- Turns a joint drive's torque into the pull of a rod that moves a robot's foot.
- Datum: the drive's axis and its output face.
- Output: 34 mm across, with six M3 threads on a 25 circle, a 6 mm pilot 2.5 proud, and a 3 mm dowel 3 proud, 12.5 from the axis on the line to the rod.
- The drive's fixed seat lies 1 mm behind the output face.
- Rod: its ball joint is centred 42 from the axis. The ball has a 4 mm bore, is 10 wide and ends in 6 mm necks. The eye round it is 19 across and 4.5 thick, and tilts.
- No screw head at the drive may stand in the eye's way.
- Load: 20 N m at peak, in both directions, so 480 N at the ball.
- Indoors; falls and dust.
- 4,000 a year.

The ball is clamped by an M4 screw into the crank's tip, so the thread decides material and thickness. A 6.5 mm plate takes 6 mm of a 16 mm screw after the ball. 7075 holds a thread better than 6061 under a load that reverses.

The hub is 35 mm across and just covers the output. Its six M3 screws are countersunk, which leaves the face flat for the eye. Pilot and dowel fit reamed holes, so the crank always returns to the same angle.

From the hub the arm narrows in 9 mm hollows to 16 mm, and ends in a 5.5 mm radius with 3.5 of metal round the thread. At the waist the rod bends it by 480 N x 16 mm over 277 mm³, or 28 MPa. As the ball sits beside the plate, the rod also twists it by 480 N x 8.25 mm, or some 23 MPa. Stiffness and thread matter more here than strength.

It is milled from plate in two set-ups.

The model, in FreeCAD:

```python
"""Crank."""

import math
import FreeCAD as App
import Part
from FreeCAD import Vector

Z = Vector(0, 0, 1)


def polar(radius, angle, u=0.0, v=0.0):
    return u + radius * math.cos(math.radians(angle)), v + radius * math.sin(math.radians(angle))


def belt(*wheels):
    """The outline that a belt takes anticlockwise round wheels (u, v, radius); it runs inside those of negative radius."""
    normals = [math.degrees(math.atan2(b[1] - a[1], b[0] - a[0]) - math.acos((a[2] - b[2]) / math.dist(a[:2], b[:2]))) for a, b in zip(wheels, wheels[1:] + wheels[:1])]
    bends = []
    for k, (u, v, r) in enumerate(wheels):
        sweep = (normals[k] - normals[k - 1]) % 360 - 360 * (r < 0)
        bends.append([Vector(*polar(r, normals[k - 1] + sweep * f, u, v), 0) for f in (0, 0.5, 1)])
    edges = []
    for (start, middle, end), following in zip(bends, bends[1:] + bends[:1]):
        edges.append(Part.Arc(start, middle, end).toShape())
        edges.append(Part.LineSegment(end, following[0]).toShape())
    return Part.Face(Part.Wire(edges))


CLEARANCE = {3: 3.4}
COUNTERSINK = 2.24  # ISO 10642 head, in diameters


def hole_solid(at, along, d, depth, sink=0):
    r = d / 2
    if not sink:
        return Part.makeCylinder(r, depth + 0.02, at - along * 0.01, along)
    reach = sink / 2 - r
    cone = Part.makeCone(sink / 2 + 0.01, r, reach + 0.01, at - along * 0.01, along)
    return cone.fuse(Part.makeCylinder(r, depth + 0.01 - reach, at + along * reach, along))


def sunk(at, along, m, depth):
    return hole_solid(at, along, CLEARANCE[m], depth, round(COUNTERSINK * m, 2))


def tapped(at, along, m, length):
    return hole_solid(at, along, m, length)


def reamed(at, along, d, depth):
    return hole_solid(at, along, d, depth, round(d + 0.6, 2))


def bolt_circle(d, count, first, height=0.0):
    return [Vector(*polar(d / 2, first + k * 360 / count), height) for k in range(count)]


SPIGOT_D, OUTPUT, DOWEL_D = 6, (3, 25), 3


def output_holes(thickness, play=0.02):
    """In a link of that thickness on an output flange: six screws, the pilot and the dowel."""
    m, d = OUTPUT
    screws = [sunk(p, -Z, m, thickness) for p in bolt_circle(d, 6, 0, thickness)]
    fits = (0, SPIGOT_D), (d / 2, DOWEL_D)
    return screws + [reamed(Vector(0, y, 0), Z, fit + play, thickness) for y, fit in fits]


CRANK_LENGTH, CRANK_T, CRANK_HUB_R = 42, 6.5, 17.5
CRANK_HOLES = [*output_holes(CRANK_T), tapped(Vector(0, CRANK_LENGTH, CRANK_T), -Z, 4, CRANK_T)]


def make_crank():
    profile = belt((0, 0, CRANK_HUB_R), (17, 26, -9), (0, CRANK_LENGTH, 5.5), (-17, 26, -9))
    return profile.extrude(Z * CRANK_T).cut(CRANK_HOLES)


result = make_crank()
Part.show(result)
```
